- Upright fin that keeps a small flying wing pointing straight; one stands on each side. 100 a year.
- Datum: x from the fin's own middle plane, y aft from the aircraft's nose, z up from its belly.
- Plinth on the wing: top at z = 21.5, shaped as the front of a symmetric blade section that starts at y = 252 and is 8.3 mm thick. It ends at y = 310. Dowels of 2 mm at y 276 and 302 rise 5 mm.
- Tail support: hangs under the fin's base at z = 21.5, y 361 to 389, with one 2 mm dowel at y 366. It carries up to 1.2 N of tail load.
- Side load: 1.5 N, about 20 mm above the base, at 30 m/s.
- Room: below z = 90 for the transport box.
- It sits well behind the balance, so it must be light.
- Outdoors in dry weather, 5 to 35 °C.

I keep the section symmetric and every dowel hole on the middle plane, so one piece serves left and right.

Foaming PLA with a 0.45 mm skin keeps the weight down behind the balance. The side load makes 1.5 N x 20 mm = 30 N·mm at the base. Over the 58 mm that stands on the plinth this is about 0.2 MPa.

The base runs on to y = 392, past the plinth, to reach the tail support. The fin rises about 51 mm and sweeps back, thinning from 8.3 to about 4 mm. Printed on its base, the leaning trailing edge moves out only about 12 mm over that height, so it needs no support.

Solid blocks round the three dowel holes give the glue something to hold, and one upright web at y = 334 joins the flanks between them. Two slots through the base vent the hollow, one on each side of the web. The front one lies at y 316 to 328, 6 mm clear of both plinth and web. Midway between the front dowels, at y 283 to 295, the plinth would cover all of it, and the room ahead of the web would be shut once the fin is glued on. The top rear corner is rounded at 2.5 mm.

The part in build123d (millimetres):

```python
"""Fin."""

import math
from bisect import bisect
from functools import cache
from build123d import *

SKIN = 0.45  # one bead: wing, fins and tail
GLUE = 0.1  # play to each side in a glued or pushed seat
PIN_D, PIN_L = 2, 10  # alignment pins
PIN_HOLE, PIN_DEEP = PIN_D + 2 * GLUE, PIN_L / 2 + 0.4
TRAILING_EDGE = 1.0
FIN_Z = 21.5
FIN_ROWS = [(FIN_Z, 252, 392, 8), (30, 263, 394, 7.7), (44, 290, 397.5, 7), (60, 327, 401.5, 5.8), (69, 358, 403.7, 4.6), (73, 380, 404.7, 3.4)]
FIN_TOP, FIN_CORNER = [(380, 72.8), (403.7, 70)], 2.5
PLINTH_END = 310  # y where the wing's plinth under the fin ends
FIN_PINS, TAIL_PIN, FIN_WEB = (276, 302), 366, 334  # y of each


def between(rows, at):
    """The row at that value of the first column, on curves through the rows that never overshoot them."""
    steps = [b[0] - a[0] for a, b in zip(rows, rows[1:])]
    rates = [[(v - u) / h for u, v in zip(a, b)] for a, b, h in zip(rows, rows[1:], steps)]
    slopes = [rates[0], *([2 * p * q / (p + q) if p * q > 0 else 0 for p, q in zip(a, b)] for a, b in zip(rates, rates[1:])), rates[-1]]
    k = min(max(bisect([r[0] for r in rows], at) - 1, 0), len(steps) - 1)
    t, h = (at - rows[k][0]) / steps[k], steps[k]
    return [(1 + 2 * t) * (1 - t) ** 2 * a + t * (1 - t) ** 2 * h * p + t * t * (3 - 2 * t) * b + t * t * (t - 1) * h * q
            for a, b, p, q in zip(rows[k], rows[k + 1], slopes[k], slopes[k + 1])]


def spread(a, b, count, bias=1):
    """Stations from a to b; a bias over 1 crowds them toward a."""
    return [a + (b - a) * (k / (count - 1)) ** bias for k in range(count)]


def shut(curve):
    return Wire([curve, Edge.make_line(curve @ 1, curve @ 0)])


def block(x0, x1, y0, y1, z0, z1):
    return Solid.make_box(abs(x1 - x0), y1 - y0, z1 - z0, Plane((min(x0, x1), y0, z0)))


def half_thickness(u, thick):
    """Four-digit thickness form, at the share u of the chord."""
    return 5 * thick * (0.2969 * math.sqrt(u) - 0.126 * u - 0.3516 * u ** 2 + 0.2843 * u ** 3 - 0.1036 * u ** 4) + TRAILING_EDGE / 2 * u


def aerofoil(chord, height, wall=0.0, end=1.0):
    """Points (along, across) from the tail under the section, round its nose and back over it."""
    def point(u, side):
        a, b = (Vector(v * chord, height(v, side)) for v in (max(u - 1e-5, 0), u + 1e-5))
        way = (b - a).normalized() if u else Vector(0, side)
        return u * chord + side * wall * way.Y, height(u, side) - side * wall * way.X
    shares = [end * (1 - math.cos(t)) / (1 - math.cos(2)) for t in spread(0, 2, 13)]
    return [point(u, -1) for u in shares[:0:-1]] + [point(u, 1) for u in shares]


def through(points):
    return Edge.make_spline(points, parameters=list(range(len(points))))


def blade_points(le, te, thick, wall=0.0, lean=0.0):
    """A symmetric section that stays thick far aft, as (y, offset); lean sets its room back from a swept edge."""
    points = aerofoil(te - le - lean, lambda u, side: side * half_thickness(u * (0.75 + 0.25 * u ** 3), thick), wall, 0.97 if wall else 1)
    return [(le + lean + y, offset) for y, offset in points]


def fin_loft(wall=0.0):
    z0, z1 = (FIN_Z + 0.6, FIN_ROWS[-2][0] - 1.5) if wall else (FIN_Z, FIN_ROWS[-1][0])
    return Solid.make_loft([shut(through([(x, y, z) for y, x in blade_points(*between(FIN_ROWS, z)[1:], wall, wall * (z - 10) / 8)]))
                            for z in spread(z1, z0, 9, 1.4)[::-1]])


UP = Vector(0, 0, 1)


def pin_hole(joint, way, d=PIN_HOLE, depth=PIN_DEEP):
    """The socket of an alignment pin or magnet, to both sides of a joint face, with a lead-in at each mouth."""
    r, plane = d / 2, Plane(origin=joint, z_dir=way)
    half = [(0, depth), (r - 0.3, depth), (r, depth - 0.3), (r, 0.4), (r + 0.3, 0.1)]
    outline = [plane.from_local_coords((x, 0, z)) for x, z in half + [(x, -z) for x, z in half[::-1]]]
    return Solid.revolve(Face(Wire.make_polygon(outline)), 360, Axis(joint, way))


@cache
def make_fin():
    """About its own middle plane: one piece serves both sides."""
    with BuildPart() as room:
        add(fin_loft(SKIN))
        add(block(-6, 6, FIN_WEB, FIN_WEB + SKIN, 0, 80), mode=Mode.SUBTRACT)
        add([block(-6, 6, y - 2.2, y + 2.2, 0, FIN_Z + 6.2) for y in (*FIN_PINS, TAIL_PIN)], mode=Mode.SUBTRACT)
    with BuildPart() as fin:
        add(fin_loft())
        add(room.part, mode=Mode.SUBTRACT)
        (y0, z0), (y1, z1) = FIN_TOP
        with BuildSketch(Plane.YZ) as above:  # the top edge, and its round rear corner
            start, foot = (y0 - 5, z0 + 5 * (z0 - z1) / (y1 - y0)), (y1 - 0.6, z1 - 6)
            Polygon(start, (y1, z1), foot, (y1 + 5, foot[1]), (y1 + 5, 80), (start[0], 80), align=None)
            fillet(above.vertices().sort_by_distance((y1, z1))[0], FIN_CORNER)
        extrude(amount=6, both=True, mode=Mode.SUBTRACT)
        with BuildSketch(Plane.XY.offset(FIN_Z)):  # vents in the base, behind the plinth and on each side of the web
            with Locations((0, (PLINTH_END + FIN_WEB) / 2), (0, (FIN_WEB + TAIL_PIN) / 2)):
                SlotOverall(12, 2.5, rotation=90)
        extrude(amount=0.7, mode=Mode.SUBTRACT)
        add([pin_hole((0, y, FIN_Z), UP) for y in (*FIN_PINS, TAIL_PIN)], mode=Mode.SUBTRACT)
    return fin.part


result = make_fin()
```
